Our spray pump drives its impeller by magnets, through a wall that keeps the liquid in. Design that wall as a closed can with a flange; 100,000 a year.

Datum: the pump casing's face, z toward the motor.
- Casing rim: 42 to 50 mm across, to be sealed with a 44 × 2 O-ring. Four 2.9 mm screws stand at (±21, ±21) and also pass through the motor's housing, which bears on the flange's back with a rim 47 to 52 mm across.
- Inner magnet: 20 mm across, z = 4 to 18. The impeller's bush ends at z = 19.8 and may run against the can's floor.
- Outer magnet: bore 27.6 mm, from z = 5.5 to a closed end at 29.
- A fixed 3 mm spindle with a barbed end must be held on the axis, up to z = 26.

Pressure is 2.3 bar, speed 11,000 rpm, the liquid any crop chemical.

Between the magnets there are 3.8 mm to share, and a metal wall there would heat up in the turning field. PPS-GF40 carries no current, stands up to the chemicals and holds its size.

The can's wall is about 1.7 mm. That leaves 1.1 to 1.3 mm of liquid inside and 0.8 to 1 mm of air outside. At 2.3 bar it sees 0.23 × 11.2/1.7 = 1.5 MPa, so moulding sets the thickness, not pressure.

The floor is 2 mm thick with its inner face at z = 20, just clear of the bush. A nose behind it, 7 mm across, gives the spindle a hole 6 mm deep and 2.97 mm wide, which its barbs grip. The nose ends 1 mm short of the outer magnet's cup.

The flange is 4 mm thick and 54 mm across, with ears for the four screws. A groove 1.6 mm deep squeezes the 2 mm O-ring by a fifth.

The part in build123d (millimetres):

```python
"""Pump separator. The pump casing's face, the brief's z = 0, lies at z = 60 here; z runs toward the motor."""

import math
from build123d import *

Z = Vector(0, 0, 1)
CUT = Mode.SUBTRACT
DRAFT = 1
PUMP_SCREWS = [(x, y) for x in (-21, 21) for y in (-21, 21)]
PUMP_FACE = 60


def sin(degrees):
    return math.sin(math.radians(degrees))


def tan(degrees):
    return math.tan(math.radians(degrees))


def outline(corners, r=0):
    """A sketch through corners (x, y) or (x, y, radius)."""
    spots, runs = [Vector(*c[:2]) for c in corners], []
    for i, corner in enumerate(corners):
        here, radius = spots[i], corner[2] if len(corner) > 2 else r
        back, on = (spots[i - 1] - here).normalized(), (spots[(i + 1) % len(spots)] - here).normalized()
        half = back.get_angle(on) / 2
        reach = radius / tan(half)
        runs.append([here + back * reach, here + (back + on).normalized() * (radius / sin(half) - radius), here + on * reach] if radius else [here])
    edges = []
    for run, following in zip(runs, runs[1:] + runs[:1]):
        if len(run) > 1:
            edges.append(Edge.make_three_point_arc(*run))
        if (run[-1] - following[0]).length > 1e-6:
            edges.append(Edge.make_line(run[-1], following[0]))
    face = Face(Wire(edges))
    return face if face.normal_at().Z > 0 else -face


def disc(d, at=(0, 0)):
    return Face(Wire.make_circle(d / 2, Plane((*at, 0))))


def prism(sketch, z0, z1, taper=0):
    """The sketch extruded from z0 to z1, narrowing by the taper on its way."""
    solid = Solid.extrude(Pos(0, 0, z0) * sketch, (0, 0, z1 - z0))
    if not taper:
        return solid
    flanks = [f for f in solid.faces() if abs(f.normal_at().Z) < 0.5]
    return solid.draft(flanks, Plane((0, 0, z0), z_dir=(0, 0, z1 - z0)), taper)


def boss(d, at, z0, z1, taper=DRAFT):
    return prism(disc(d, at), z0, z1, taper)


def edges_at(shape, z):
    """The edges that lie level at z."""
    return shape.edges().filter_by(lambda edge: all(abs((edge @ u).Z - z) < 1e-4 for u in (0, 0.5, 1)))


def rounded(solid, z, r):
    """With its edges at z rounded."""
    return solid.fillet(r, edges_at(solid, z))


def turned(profile, r=0):
    """A profile of (radius, z) revolved about Z."""
    return Solid.revolve(Plane.XZ * outline(profile, r), 360, Axis.Z)


def sleeve(d, bore, z0, z1):
    return turned([(bore / 2, z0), (d / 2, z0), (d / 2, z1), (bore / 2, z1)])


def rod(at, along, d, length):
    return Solid.make_cylinder(d / 2, length, Plane(at, z_dir=along))


SEPARATOR_T, CAN_END, SEAL_D, SEAL_CORD = 4, 82, 44, 2

back, groove = PUMP_FACE + SEPARATOR_T, PUMP_FACE + 0.8 * SEAL_CORD
with BuildPart() as separator:
    add([boss(d, at, PUMP_FACE, back, 2) for d, at in [(54, (0, 0)), *[(10, at) for at in PUMP_SCREWS]]])
    add(turned([(0, back - 1), (15, back - 1), (15, back), (13, back, 1), (12.8, CAN_END, 3), (3.6, CAN_END, 1), (3.5, CAN_END + 6), (0, CAN_END + 6)]))
    add([rounded(boss(22.6, (0, 0), PUMP_FACE, CAN_END - 2, 0.6), CAN_END - 2, 1), rod((0, 0, CAN_END - 2), Z, 2.97, 6)], mode=CUT)
    add(rounded(sleeve(SEAL_D + 2 * SEAL_CORD + 0.8, SEAL_D - 0.8, PUMP_FACE, groove), groove, 0.3), mode=CUT)  # face seal, ISO 3601
    add([boss(3.2, at, PUMP_FACE, back, -2) for at in PUMP_SCREWS], mode=CUT)

result = separator.part
```
